- Takes the push of a finger's lead screw in a powered hand, when the screw is driven against its stop or the finger is pressed from behind.
- It lies between the screw's turning collar, 6 mm across, and the fixed front face of a gearmotor. These faces are 0.6 mm apart.
- The socket round it has a 9 mm bore.
- The motor's 2 mm hexagon passes through. The shaft's 3 mm shoulder stands 0.26 mm off the motor's face, and the screw must never press on it.
- Push: about 100 N when homing, 135 N at most, for moments only.
- Greased once at assembly.
- 2,000 a year.

With 0.6 mm between the faces there is no room for balls, and the push is brief, so a plain ring will do. Phosphor bronze runs well against a hardened collar, and a flat ring can be laser-cut from sheet with no tooling.

At 0.5 mm thick it leaves 0.1 mm of end play. It also stops the screw 0.24 mm short of the shaft's shoulder.

The 3.4 mm bore clears the shoulder by 0.2 mm all round. Under the 6 mm collar that leaves 19 mm² of contact: 5 MPa when homing and 7 MPa at 135 N. The outside is 8.8 mm, so the socket keeps the ring centred and the load spreads over the motor's face.

The part in FreeCAD (millimetres):

```python
"""Thrust ring."""

import FreeCAD as App
import Part
from FreeCAD import Vector

THRUST_RING = (3.4, 8.8, 0.5)  # plain bronze bearing under the collar: 5 MPa when homing, 7 with 20 N on the back of a fingertip

bore, d, thick = THRUST_RING
bearing = Part.makeCylinder(d / 2, thick)
bearing = bearing.cut(Part.makeCylinder(bore / 2, thick))

result = bearing
Part.show(result)
```
